The fixed foot of a six-axis welding robot, between its steel pedestal and the reducer of its upright axis.

Datum: the upright axis and the mounting plane, x forward.

1. Pedestal: M16 at (230, 0), (−390, 0) and (−6, ±231); 12 mm dowels at (18, ±212).
2. Reducer output: 256 mm pilot, face at z = 110, eight M12 on 216 mm screwed from below, a 10 mm pin at radius 108. The reducer's turning case, up to 350 mm across, reaches down around it to z = 116.
3. Six cables enter at the rear and rise through the centre, which needs 60 mm clear.
4. Connector plate: 380 × 94 mm, upright at x = −294, from z = 48 to 142, eight M5, sealed.
5. An end stop for the axis sits at z = 150 on a 218 mm radius, with two M12 at ±23° from the rear.
6. Loads: 2,450 N m about the axis, 3,000 N m tilting, 276 kg.
7. 200 a year.
8. Turning frame: its foot passes over the rim at z = 185. A gauge key in its notch and the rim's, both on the left, sets the axis to zero.
9. Cable tube: its 76 mm flange lies flush in the reducer's output, and the base shuts it in.
10. Oil drain: a nipple under the output at (0, −66), through a 20 mm hole, and an M12 × 1.5 port in the rear wall at y = −170, z = 26.
11. Small fittings: the cable grip's bracket, two M6 from below at (−103, ±16); a battery under the roof, two M5 at (−241, −205) and (−241, −145); a guard over the connectors, two M5 at (−262, 50) and (−262, 210).

This shape has to be a well for the reducer, a cable room and a foot at once. Sand casting in iron gives all three in one piece, and a pattern pays at 200 a year. It is cast upside down on a core and machined from three sides. The connector plate's frame and the drain's boss stand 5 to 11 mm proud of the rear wall as cast and would lock the pattern in the sand, so a second core forms the outside of that wall.

The drum has a well in which the reducer's case turns with about 7 mm to spare at its rim. The well's floor is 18 mm thick where the screws pull. Eight M12 at 40 kN hold 8 × 40 × 0.15 × 0.108 = 5.2 kN m by friction, twice the peak torque. The underside is open, so those screws and the cables can be reached before the base is set down.

Four feet 24 mm thick spread the tilting load: 3,000 N m over 462 mm is 6.5 kN on a bolt. Ribs tie the side feet to the drum.

The connector plate's frame is thicker than the rear wall. A pad inside that wall lets the rear foot feed it with iron as it sets.

The connector plate's frame and the roof are cast with 3 mm of stock and milled back to x = −294 and z = 150. The connector plate's rubber gasket is 2 mm thick and squeezed by only 0.4 mm, too little to seal on a sand-cast frame. The end stop's slider runs on the roof with 0.3 mm of play, and an uneven roof can pinch it. The roof's cutter keeps to a radius of 194 mm or more, just clear of the drum.

The part in build123d (millimetres):

```python
"""Base."""

import math
from collections import namedtuple
from functools import cache
from build123d import *

CUT = Mode.SUBTRACT
ASIDE = Mode.PRIVATE
MIDDLE = ((0, 0),)


def ring(pcd, count, start=0, centre=(0, 0)):
    """Places on a bolt circle."""
    turns = [math.radians(start + 360 * k / count) for k in range(count)]
    return tuple((centre[0] + pcd / 2 * math.cos(t), centre[1] + pcd / 2 * math.sin(t)) for t in turns)


def grid(us, vs):
    return tuple((u, v) for u in us for v in vs)


def row(count, pitch):
    return tuple((k - (count - 1) / 2) * pitch for k in range(count))


def oblong(u0, u1, v0, v1, r=0):
    return ((u0, v0, r), (u1, v0, r), (u1, v1, r), (u0, v1, r))


Seat = namedtuple("Seat", "way centre d top floor cored lead", defaults=(0, 0))  # a round machined recess
Flat = namedtuple("Flat", "way box level")  # a machined face
Mark = namedtuple("Mark", "way start end top floor")  # a milled notch that shows an axis's zero
Reducer = namedtuple("Reducer", "name ratio od lip spigot sunk body length out race bore sleeve grams")
Bolts = namedtuple("Bolts", "places m length")


def sign(way):
    return 1 if way[0] == "+" else -1


STOCK = 3  # on cast faces that are machined
DRAFT = 1.5
LEAD = 0.5  # lead-in chamfer
NOTCH = 3.175  # a gauge key of this width drops into both notches of an axis at its zero
PITCH = {3: 0.5, 4: 0.7, 5: 0.8, 6: 1, 8: 1.25, 10: 1.5, 12: 1.75, 16: 2}  # ISO 261 coarse
CLEAR = {3: 3.4, 4: 4.5, 5: 5.5, 6: 6.6, 8: 9, 10: 11, 12: 13.5, 16: 17.5}  # ISO 273 medium
OIL_PLUG = 12
REDUCER_1 = Reducer("hollow cycloidal reducer 35 to 1, 1200 N m, bore 63", 35, 350, 20, 300, 8, 296, 75, 256, 13, 63, 100, 31000)
REDUCER_2 = Reducer("two-stage cycloidal reducer 153 to 1, 1250 N m", 153, 246, 20, 200, 8, 196, 70, 160, 12, 24, 40, 17000)
REDUCER_3 = Reducer("hollow cycloidal reducer 35 to 1, 400 N m, bore 38", 35, 190, 14, 150, 6, 150, 56, 120, 10, 38, 64, 8200)
REDUCER_4 = Reducer("hollow cycloidal reducer 25 to 1, 120 N m, bore 62", 25, 200, 12, 160, 6, 162, 57, 128, 10, 62, 88, 8000)
OUTPUT_BOLTS = {
    REDUCER_1: Bolts(ring(216, 8, 22.5), 12, 35),
    REDUCER_2: Bolts(ring(126, 10, 18), 12, 35),
    REDUCER_3: Bolts(ring(94, 8, 22.5), 10, 30),
    REDUCER_4: Bolts(ring(108, 8, 22.5), 6, 60),
}
OUTPUT_DOWEL = {REDUCER_1: (108, 10), REDUCER_2: (63, 8), REDUCER_3: (47, 6), REDUCER_4: (54, 5)}  # radius, diameter
CASE_1_FACE = 185
OUTPUT_1_FACE = CASE_1_FACE - REDUCER_1.length
BASE_DRUM = ((0, -STOCK), (203, -STOCK), (192, 181, 3), (183, 181, 3), (0, 181))
BASE_WELL = ((0, 114), (135, 114), (138, 107), (180, 107, 6), (183.3, 190), (0, 190))
BASE_ROOM = ((0, -30), (196.6, -30), (189, 98, 8), (134, 98), (126, 89), (90, 89), (80, 102), (36, 102), (34, 130), (0, 130))
BASE_BOX = ((-STOCK, -290, -48, -250, 250, 18), (150, -286, -172, -244, 244, 18))
BASE_BOX_ROOM = ((-30, -283.7, -35, -244, 244, 11), (143, -279.2, -175, -237.3, 237.3, 11))
BASE_FEET = (oblong(180, 256, -36, 36, 26), ((-420, -50, 24), (-270, -140, 4), (-270, 140, 4), (-420, 50, 24)), oblong(-52, 34, 180, 255.5, 16), oblong(-52, 34, -255.5, -180, 16))
FOOT_THICK = 24
FOOT_BOLTS = Bolts(((230, 0), (-390, 0), (-6, 231), (-6, -231)), 16, 45)
FOOT_DOWELS = grid((18,), (-212, 212))  # they square the robot to its pedestal
PANEL_X, PANEL, PANEL_WINDOW = -294, (-190, 190, 48, 142), (-174, 174, 62, 128)
FEED_PAD, FEED_PAD_Y = ((-290, -30), (-277, -30), (-275, 48), (-284, 62), (-290, 62)), (-110, 110)  # inside the rear wall: the rear foot feeds the panel's frame through it
PANEL_BOLTS = Bolts(grid((-182, -61, 61, 182), (55, 135)), 5, 12)
BASE_SEATS = (
    Seat("-Z", (0, 0), 260, 89, 92, 170),
    Seat("+Z", (0, 0), REDUCER_1.out, 114, OUTPUT_1_FACE, 68, LEAD),
    *(Seat("+Z", place, 28, FOOT_THICK + 2, FOOT_THICK) for place in FOOT_BOLTS.places),
)
BASE_SOLE = Flat("-Z", (-430, 266, -266, 266), 0)
BASE_FRAME = Flat("-X", (-196, 196, 42, 148), PANEL_X)  # the connector plate's gasket seals on it
BASE_ROOF, DRUM_CLEAR = oblong(-296, -160, -254, 254), 388  # the end stop's slider runs on the roof, milled up to this circle round the drum
BASE_MARK = Mark("+Z", (0, 179), (0, 196), 181, 179.8)
BASE_RIBS = ((-50, 244, 222), (-6, 212, 197), (38, 244, 218))  # x, and y at the foot and at the top
BATTERY_AT = (-241, -175)
BATTERY_BOLTS = Bolts(grid((0,), (-30, 30)), 5, 16)
GRIP_BOLTS = Bolts(grid((-103,), (-16, 16)), 6, 12)
GRIP_THREAD = 11
DRAIN_AT = (0, -66)
DRAIN_WAY = 20
DRAIN_PORT = (-170, 26)
STOP_1_RADIUS = 218
STOP_HOUSING = (23, 45)
STOP_HOUSING_BOLTS = Bolts(tuple(ring(2 * STOP_1_RADIUS, 1, 90 + turn, (0, -STOP_1_RADIUS))[0] for turn in row(2, 2 * STOP_HOUSING[0])), 12, 30)
GUARD_BOLTS = Bolts(grid((-262,), (50, 210)), 5, 8)
AXES = {"X": Vector(1, 0, 0), "Y": Vector(0, 1, 0), "Z": Vector(0, 0, 1)}


def point(axis, level, u=0, v=0):
    return Vector({"X": (level, u, v), "Y": (u, level, v), "Z": (u, v, level)}[axis])


def across(axis, level):
    return {"X": Plane.YZ.offset(level), "Y": Plane.XZ.offset(-level), "Z": Plane.XY.offset(level)}[axis]


def spots(way, level, places=MIDDLE, centre=(0, 0)):
    """Locations on the face that looks that way, their z pointing out of it."""
    axis = way[1]
    side = AXES["Y" if axis == "X" else "X"]
    return [Plane(point(axis, level, u + centre[0], v + centre[1]), side, AXES[axis] * sign(way)).location for u, v in places]


def outline(corners):
    """A sketch of straight lines with rounded corners."""
    tips, turns = [Vector(c[0], c[1]) for c in corners], []
    for k, (tip, corner) in enumerate(zip(tips, corners)):
        radius = corner[2] if len(corner) > 2 else 0
        back, on = (tips[k - 1] - tip).normalized(), (tips[(k + 1) % len(tips)] - tip).normalized()
        half = math.radians(back.get_angle(on)) / 2
        if radius and half < 1.57:
            run = radius / math.tan(half)
            turns.append((tip + back * run, tip + (back + on).normalized() * (radius / math.sin(half) - radius), tip + on * run))
        else:
            turns.append((tip,))
    edges = []
    for turn, following in zip(turns, turns[1:] + turns[:1]):
        if len(turn) == 3:
            edges.append(Edge.make_three_point_arc(*turn))
        edges.append(Edge.make_line(turn[-1], following[0]))
    return Face(Wire(edges))


def prism(axis, corners, start, end, mode=Mode.ADD):
    """Extrudes an outline along an axis."""
    return extrude(across(axis, start) * outline(corners), amount=end - start, dir=AXES[axis], mode=mode)


def drafted(axis, corners, parting, *ends, edge=0, mode=Mode.ADD):
    """Extrudes an outline from the parting to each end with draft, and rounds the end's edge."""
    for end in ends:
        face, way = across(axis, parting) * outline(corners), AXES[axis] * (end - parting)
        solid = Solid.extrude_taper(face if face.normal_at().dot(way) > 0 else -face, way, DRAFT)
        if edge:
            solid = solid.fillet(edge, solid.faces().sort_by(Axis((0, 0, 0), way))[-1].edges())
        add(solid, mode=mode)


def turned(axis, profile, centre=(0, 0), mode=Mode.ADD):
    """Revolves a profile about an axis."""
    origin, radial = point(axis, 0, *centre), Vector(0, 0, -1) if axis != "Z" else AXES["X"]
    plane = Plane(origin, radial, radial.cross(AXES[axis]))
    return revolve(plane * outline(profile), Axis(origin, AXES[axis]), mode=mode)


def disc(axis, d, start, end, centre=(0, 0), bore=0, mode=Mode.ADD):
    return turned(axis, oblong(bore / 2, d / 2, start, end), centre, mode)


def lofted(axis, rows, wall=0, parting=None, edge=0, mode=Mode.ADD):
    """Lofts rounded sections, less a wall. Their flanks lean in from the parting; edge rounds the smaller end."""
    lean, sections = math.tan(math.radians(DRAFT)), []
    for level, u0, u1, v0, v1, r in rows:
        u0, u1, v0, v1, r = u0 + wall, u1 - wall, v0 + wall, v1 - wall, r - wall
        corners = oblong(u0, u1, v0, v1, r)
        if parting is not None:
            low, high = lean * (parting - v0), lean * (v1 - parting)
            corners = ((u0 + low, v0, r), (u1 - low, v0, r), (u1, parting), (u1 - high, v1, r), (u0 + high, v1, r), (u0, parting))
        sections.append((across(axis, level) * outline(corners)).outer_wire())
    solid = Solid.make_loft(sections, ruled=len(rows) == 2)
    if edge:
        ends = solid.faces().sort_by(Axis((0, 0, 0), AXES[axis]))
        solid = solid.fillet(edge, min(ends[0], ends[-1], key=lambda face: face.area).edges())
    return add(solid, mode=mode)


def bore_out(way, level, places, profile, centre=(0, 0)):
    cutter = turned("Z", profile, mode=ASIDE).solid()
    add([place * cutter for place in spots(way, level, places, centre)], mode=CUT)


def drilled(way, level, places, d, depth, centre=(0, 0)):
    bore_out(way, level, places, oblong(0, d / 2, -depth, 0), centre)


def tapped(way, level, places, m, depth, centre=(0, 0)):
    """Blind threads, with the tap drill's run-out and point."""
    core, floor = (m - PITCH[m]) / 2, -depth - 2 * PITCH[m]
    tip = floor - core * math.tan(math.radians(20))
    bore_out(way, level, places, ((0, 0), (m / 2, 0), (m / 2, -depth), (core, -depth), (core, floor), (0, tip)), centre)


def reamed(way, level, places, d, depth, centre=(0, 0)):
    """Blind H7 holes for dowels."""
    bore_out(way, level, places, ((0, 0), (d / 2, 0), (d / 2, -depth), (0, -depth - d / 2 * math.tan(math.radians(20)))), centre)


def machine(*cuts):
    """Cuts a casting's faces, seats and zero notches."""
    for cut in cuts:
        axis, out = cut.way[1], sign(cut.way)
        if isinstance(cut, Flat):
            prism(axis, oblong(*cut.box, 8), cut.level, cut.level + out * (STOCK + 1), CUT)
        elif isinstance(cut, Mark):
            (u0, u1), (v0, v1) = map(sorted, zip(cut.start, cut.end))
            prism(axis, oblong(u0 - NOTCH / 2, u1 + NOTCH / 2, v0 - NOTCH / 2, v1 + NOTCH / 2, 1.58), cut.floor, cut.top, CUT)
        else:
            r = cut.d / 2
            mouth = ((r, cut.top - out * cut.lead), (r + cut.lead, cut.top)) if cut.lead else ((r, cut.top),)
            turned(axis, ((0, cut.floor), (r, cut.floor), *mouth, (0, cut.top)), cut.centre, CUT)


def dowel_hole(reducer, way, level, centre=(0, 0)):
    radius, d = OUTPUT_DOWEL[reducer]
    reamed(way, level, ((radius, 0),), d, d + 3, centre)


@cache
def base_skin():
    low, (roof, *sides) = BASE_BOX
    with BuildPart() as skin:
        turned("Z", BASE_DRUM)
        lofted("Z", (low, (roof + STOCK, *sides)), edge=10)
        for foot in BASE_FEET:
            drafted("Z", foot, -STOCK, FOOT_THICK + 2, edge=2.5)
        prism("X", oblong(*PANEL, 8), PANEL_X - STOCK, PANEL_X + 12)
        disc("X", 26, PANEL_X, PANEL_X + 10, DRAIN_PORT)
        for x, foot, top in BASE_RIBS:
            lofted("Z", ((-STOCK, x - 7, x + 7, -foot, foot, 3), (150, x - 3.5, x + 3.5, -top, top, 3)))
        turned("Z", BASE_WELL, mode=CUT)
    return skin.part


@cache
def base_core():
    with BuildPart() as core:
        lofted("Z", BASE_BOX_ROOM, edge=5)
        turned("Z", ((0, 98), (189, 98), (191, 160), (0, 160)), mode=CUT)
        prism("Y", FEED_PAD, *FEED_PAD_Y, CUT)
        turned("Z", BASE_ROOM)
        prism("X", oblong(*PANEL_WINDOW, 8), PANEL_X - 10, PANEL_X + 25)
    return core.part


bolts, roof = OUTPUT_BOLTS[REDUCER_1], BASE_BOX[1][0]
with BuildPart() as base:
    add(base_skin())
    add(base_core(), mode=CUT)
    machine(BASE_SOLE, BASE_FRAME, *BASE_SEATS, BASE_MARK)
    add((prism("Z", BASE_ROOF, roof, roof + STOCK + 1, ASIDE) - disc("Z", DRUM_CLEAR, 0, 200, mode=ASIDE)).solid(), mode=CUT)
    drilled("+Z", FOOT_THICK, FOOT_BOLTS.places, CLEAR[16], FOOT_THICK)
    drilled("+Z", OUTPUT_1_FACE, bolts.places, CLEAR[bolts.m], 20)
    dowel_hole(REDUCER_1, "+Z", OUTPUT_1_FACE)
    tapped("-X", PANEL_X, PANEL_BOLTS.places, 5, 9)
    drilled("-X", PANEL_X, (DRAIN_PORT,), OIL_PLUG, 13)
    drilled("+Z", BASE_BOX[1][0], GUARD_BOLTS.places, 5, 8)
    drilled("+Z", BASE_BOX[1][0], BATTERY_BOLTS.places, CLEAR[5], 8, BATTERY_AT)
    drilled("+Z", BASE_BOX[1][0], [(-STOP_1_RADIUS - v, u) for u, v in STOP_HOUSING_BOLTS.places], CLEAR[12], 8)
    drilled("+Z", OUTPUT_1_FACE, (DRAIN_AT,), DRAIN_WAY, 10)
    tapped("-Z", BASE_SEATS[0].floor, GRIP_BOLTS.places, GRIP_BOLTS.m, GRIP_THREAD)
    reamed("-Z", 0, FOOT_DOWELS, 12, 13)

result = base.part
```
